A tap-off box is swung by hand onto busbar trunking, and its fragile plastic plug must enter the outlet squarely. I want a pin on the back of the box that finds its socket first and does the aligning.

Datum is the outer face of the back wall. The wall is 1.5 thick, with a 16.3 hole for the pin; inside there is 10 mm of free depth within a 30 mm circle. The trunking's face comes to rest 8 from the datum. Its socket is 17 in diameter and over 60 deep. The plug's tip stands 49.5 from the datum and has 1 mm of side play in its outlet. The box hangs on a hook 535 mm to the side of the pin and swings in about it; the plug's near edge is 444 mm from that hook.

On vertical runs the pin carries the whole unit, 250 N, anywhere along the socket. The hole must stay tight to IP55. 2,000 a year, indoors.

To lead the plug, the pin has to reach past 49.5 mm. Pushed in straight, a pin 60 mm long with its last 8 mm tapered would do: its full diameter would enter 2.5 mm early. But the box swings, and the pin is farther from the hook than the plug. When the plug's near edge reaches the outlet it has 41.5 mm to go and the pin 41.5 x 535/444 = 50 mm, so the tip of such a pin would be only 2 mm in and its full diameter still 6 mm out, too late to lead the plug.

So I carry the full diameter to 60 mm, and taper the pin from there to 10 mm at its tip, at 66 mm. The full diameter is then in 2 mm before the plug. I make it 15.5 mm, which has 0.75 mm of side play in the 17 mm socket, less than the plug's 1 mm. At 16 mm it would jam: the pin leans as it swings in, which takes up to 52²/(4 x 535) = 1.3 mm of the room across the socket, where 16 mm leaves 1 mm and 15.5 mm leaves 1.5 mm. With the box home, the tip is 58 mm into the socket and clear of its end.

A collar of 25.4 mm ends at 8 mm, where it lands on the trunking's face. Behind it a 16 mm threaded spigot passes through the wall to a thin nut and ends 5.5 mm inside the datum; a 1.5 mm bonded seal under the collar keeps water out.

With 250 N at the far end of the full diameter, 60 mm out, the thread's core of about 14.2 mm sees 250 x 60/281 = 53 MPa. That allows free-cutting steel, turned from 25.4 mm bar and zinc plated.

The part in OpenSCAD (millimetres).

```openscad
// Guide pin. Its full diameter is in the socket before the plug meets the outlet, and it bears the weight on a vertical run. If the box is offered up turned round, the tip lands on the trunking's face and keeps the plug out.

$fn = 96;

STAND_OFF = 8;
BUSH_D = 25.4;
SPIGOT_D = 16;
SPIGOT_L = 5.5;
SPIGOT_SEAL = 1.5;
GUIDE_D = 15.5;  // leaves room to lean in the 17 socket as the box swings in
GUIDE_L = 66;
GUIDE_NOSE = [[GUIDE_D - 5.5, GUIDE_L], [GUIDE_D, GUIDE_L - 6], [GUIDE_D, STAND_OFF], [BUSH_D, STAND_OFF]];

// [diameter, z]
outline = [
    [0, GUIDE_L],
    each GUIDE_NOSE,
    [BUSH_D, SPIGOT_SEAL],
    [SPIGOT_D, SPIGOT_SEAL],
    [SPIGOT_D, 0.8 - SPIGOT_L],
    [SPIGOT_D - 1.6, -SPIGOT_L],
    [0, -SPIGOT_L]
];

rotate_extrude()
    polygon([for (p = outline) [p[0] / 2, p[1]]]);
```
